Hair and thread from hospital floors wind round a cart's drive axle and ruin its seal. Design a guard that closes the gap between the fixed bearing housing and the turning wheel.

Take the shoulder on the housing's nose as zero, outward positive. The aluminium nose is 56.0 mm in diameter from 0 to 10; behind the shoulder the housing is 58 mm. The hub flange turns with the wheel, is 55 mm in diameter and runs from 11 to 19. The wheel's web starts at 19 and is flat out to 120 mm diameter. The guard stays with the housing, must not touch anything that turns, and has no room for screws. It carries no load but gets wet. Two per cart, 600 a year.

A plain sleeve does this, turned and parted from 6061-T6 tube. It grips the nose by a press fit: the bore is 55.91 mm, 0.09 under the seat. If the sleeve took all the stretch, that would be 0.09 / 56 x 69,000 = 111 N/mm², well below yield.

The same bore runs on over the hub flange with 0.45 mm of air all round, so one diameter serves both ends. The sleeve is 18 mm long and stops 1 mm short of the web. Hair then has to pass that 1 mm slit and the narrow ring behind it before it reaches the seal.

The outside is 62 mm, which leaves a 3 mm wall and covers the 58 mm shoulder. Chamfers of 0.3 mm at both ends start the press and take off the sharp edges.

The part in FreeCAD (millimetres):

```python
"""Hair guard."""

import FreeCAD as App
import Part
from FreeCAD import Vector

HOUSING_NOSE = (56, 226)
HUB_X = 237
HUB_T = 8
WEB_X = HUB_X + HUB_T


def sleeve_profile(outer, inner, length):
    a, b, c = inner / 2, outer / 2, 0.3
    return [(a + c, 0), (b - c, 0), (b, c), (b, length - c), (b - c, length), (a + c, length), (a, length - c), (a, c)]


HAIR_GUARD = sleeve_profile(HOUSING_NOSE[0] + 6, HOUSING_NOSE[0] - 0.09, WEB_X - 1 - HOUSING_NOSE[1])

points = [Vector(x, 0, z) for x, z in HAIR_GUARD]
profile = Part.Face(Part.makePolygon(points + points[:1]))

result = profile.revolve(Vector(0, 0, 0), Vector(0, 0, 1), 360)
Part.show(result)
```
